- Sits inside the hollow rear corner of a subframe, behind the fixed cheek of an arm pocket. It backs that cheek and takes the pivot bolt's thread.
- Datum: pivot axis; z toward the road; s along the axis from the cheek's face.
- The cheek is the end of a tube, 26 mm outside, 14 inside, from s = 0 to 25. A sheet wall holds it at s = 2.8.
- Road-side shell: inner face at z = 20.1. Body-side shell: outer face at z = −22.8, with a 38 × 4 mm slot over the tube's far end.
- Bolt: M12 8.8, pulling 38 kN.
- Arm load on the cheek: 5.5 kN across the axis.
- Closed in after welding; dip painted.
- 400,000 a year, one a side.

The tube is gripped only 2.8 mm behind its loaded face, so it needs a second support at its far end. The reaction there is small: 5.5 × 2.8/23.7 ≈ 0.65 kN. A flat bulkhead of 3.04 mm S355MC does it, cut in one compound die.

The bolt's pull matters more. An M12 weld nut sits on the far face, and its land of about 141 mm² presses the plate against the tube: 38,000/141 ≈ 270 MPa, under the 355 MPa yield. The 14.8 mm hole takes the nut's pilot.

The plate is 34 mm wide, 4 mm more than the tube on each side, for the weld between them. It is 45.5 mm high. One edge stands on the road-side shell; the other passes through the slot and ends 2.7 mm outside, where it can still be welded after the box is shut.

CAD program (OpenSCAD, mm):

```openscad
// Ear plate.
//
// The origin is on the pivot axis, in the face that carries the nut (s = 28.04).
// y is the brief's z, toward the road; z runs toward the tube, against s.

$fn = 96;

SHEET = 2.66;
PLATE = 3.04;
FIT = 0.1;
NUT_HOLE = 14.8;  // DIN 929, M12
END_H = 20;
NODE_H = END_H + FIT + SHEET;
EAR_PLATE = [34, 2 * NODE_H, 2];
EAR_PLATE_Z = NODE_H - SHEET - EAR_PLATE[1] / 2;  // it stands on the road-side shell and passes through a slot in the body-side one

width = EAR_PLATE[0];
height = EAR_PLATE[1];
corner = EAR_PLATE[2];

module plate() {
    linear_extrude(PLATE)
        difference() {
            translate([0, EAR_PLATE_Z])
                offset(r = corner)
                    offset(delta = -corner)
                        square([width, height], center = true);
            circle(d = NUT_HOLE);
        }
}

plate();
```
